Each track unit has two lower wheels that turn the belt along the ground. They are not driven. One design serves all, 80 a year.

The wheel runs on two sealed ball bearings, 24 mm outside and 6 mm wide, on a fixed 12 mm axle. The bearings' outer faces stand 48 mm apart, centred on the belt. The belt's inside must run at 44 mm radius. Down its middle it has lugs 12 mm wide and 6 mm high, which must pass freely. Its guide ribs stand inward from 21.5 mm each side of the middle and are 14 mm high.

A jammed belt pulls with 606 N and wraps the wheel by 127 degrees, which gives 1.1 kN on the bearings. Turning on the spot adds about 100 N sideways at the rim. Expect sand, dew and long storage outdoors.

I print the wheel in PA12 and bore only the two bearing seats, because a printed seat is not round enough for a 24 mm bearing.

The tread has 44 mm radius and is 40 mm wide, so it runs between the guide ribs with 1.5 mm each side. A groove 14 mm wide and 7 mm deep lets the lugs pass with 1 mm to spare.

The hub is 48 mm long, as the bearings ask, and 31 mm outside. It passes well inside the ribs, which reach in to 30 mm radius. Each seat ends at a shoulder of 20 mm bore that locates the outer ring. At 1.1 kN each seat takes 550 N over 24 x 6 mm, or 3.8 MPa. With the bearings 42 mm apart, 100 N sideways at the rim adds only about 105 N to each.

A 5 mm web with six 14 mm holes joins hub and rim and keeps the wheel light.

CAD program (CadQuery, mm):

```python
"""Idler."""

import cadquery as cq

LEAD_IN = 0.5
WHEEL_W = 40
IDLER_R = 44
IDLER_HUB = 48
LUG_W = 12
LUG_H = 6
BEARINGS = {"686": (6, 13, 5, 8.2), "6900": (10, 22, 6, 13.8), "6901": (12, 24, 6, 15.8), "6902": (15, 28, 7, 19.2), "6808": (40, 52, 7, 44)}  # bore, outside, width, over the inner ring


def turned(*points):
    """Revolves a half section (radius, z) about z."""
    return cq.Workplane("XZ").polyline(points).close().revolve(360, (0, 0, 0), (0, 1, 0))


_, outside, wide, _ = BEARINGS["6901"]
half, end, web, groove = WHEEL_W / 2, IDLER_HUB / 2, 2.5, IDLER_R - LUG_H - 1
side = [(10, end - wide), (outside / 2, end - wide), (outside / 2, end - LEAD_IN), (outside / 2 + LEAD_IN, end), (15.5, end), (16.5, web), (groove - 3, web), (groove - 3, LUG_W / 2 + 4), (IDLER_R - 3.5, LUG_W / 2 + 4),
        (IDLER_R - 3.5, half), (IDLER_R - 1, half), (IDLER_R, half - 1), (IDLER_R, LUG_W / 2 + 1), (groove, LUG_W / 2 + 1)]
idler = turned(*side, *[(r, -z) for r, z in side[::-1]])
holes = cq.Workplane("XY").polarArray(26, 0, 360, 6).circle(7).extrude(web, both=True)

result = idler.cut(holes)
```
